Two 6201 bearings (12 × 32 × 10 mm) carry a sugar spinner's upright spindle at up to 5,000 rpm, and this part keeps their outer rings apart. It sits in an aluminium housing bored to 31.99 mm. The lower bearing rests on a lip with a 28 mm opening, and its upper face is 24 mm below the upper bearing's lower face. A 16 mm sleeve turns on the same axis inside. A plate on four M4 screws closes the housing from above and may press the stack with up to 12 kN. A heater close by warms everything. 300 a year.

Only the length matters for function: 24 mm, with both faces square, so that the outer rings stand square and at the right distance. The rest is a plain ring turned from bar.

The outside is 31.8 mm, which slides into the 31.99 mm bore without a press. The inside is 28 mm, like the housing's lip, so the ring touches only the outer race and stays 6 mm clear of the turning sleeve.

Edges are broken by 0.3 mm, which leaves 122 mm² at the end faces. The bearing's outer corner is itself rounded by 0.6 to 1 mm, so at worst its ring bears only between 28.6 and 30 mm across, on 64.4 mm². The full clamping force then gives 12,000 / 64.4 = 186 MPa, within the 240 MPa at which 6061-T6 yields. The alloy is the housing's own kind, so spacer and housing lengthen together as the heater warms them.

The part in build123d (millimetres):

```python
"""Outer bearing spacer."""

import math
from build123d import *

BEARINGS = {"6002": (15, 32, 9, 20.4), "6801": (12, 21, 5, 14.9), "6800": (10, 19, 5, 12.9), "6201": (12, 32, 10, 18.4)}  # bore, outside, width, inner ring
HOUSING = (52, 46)
HOUSING_LIP = 28
LOW_BEARING = 2
HIGH_BEARING = HOUSING[1] - BEARINGS["6201"][2]


def corner_points(corners):
    """Where each corner's rounding begins, its middle and its end. A corner is (x, y), (x, y, radius) or (x, y, -chamfer)."""
    result = []
    for k, corner in enumerate(corners):
        p, r = Vector(*corner[:2]), corner[2] if len(corner) > 2 else 0
        if not r:
            result.append((p, None, p))
            continue
        a, b = ((Vector(*corners[(k + s) % len(corners)][:2]) - p).normalized() for s in (-1, 1))
        half = math.radians(a.get_angle(b)) / 2
        back = r / math.tan(half) if r > 0 else -r
        result.append((p + a * back, p + (a + b).normalized() * r * (1 / math.sin(half) - 1) if r > 0 else None, p + b * back))
    return result


def outline(corners):
    """The face inside the corners."""
    points, edges = corner_points(corners), []
    for (start, mid, end), following in zip(points, points[1:] + points[:1]):
        if (end - start).length > 1e-6:
            edges.append(Edge.make_three_point_arc(start, mid, end) if mid is not None else Edge.make_line(start, end))
        if (following[0] - end).length > 1e-6:
            edges.append(Edge.make_line(end, following[0]))
    return Face(Wire(edges))


def rect(box, r=0):
    return [(box[0], box[2], r), (box[1], box[2], r), (box[1], box[3], r), (box[0], box[3], r)]


def turned(profile, mode=Mode.ADD):
    """Revolves (radius, z) corners about z."""
    revolve(Plane.XZ * outline(profile), Axis.Z, mode=mode)


BEARING_SPAN = HIGH_BEARING - LOW_BEARING - BEARINGS["6201"][2]
outer = BEARINGS["6201"][1] - 0.2
inner = HOUSING_LIP
z0 = 0
z1 = BEARING_SPAN
edge = 0.3

with BuildPart() as p:
    turned(rect((inner / 2, outer / 2, z0, z1), -edge))

result = p.part
```
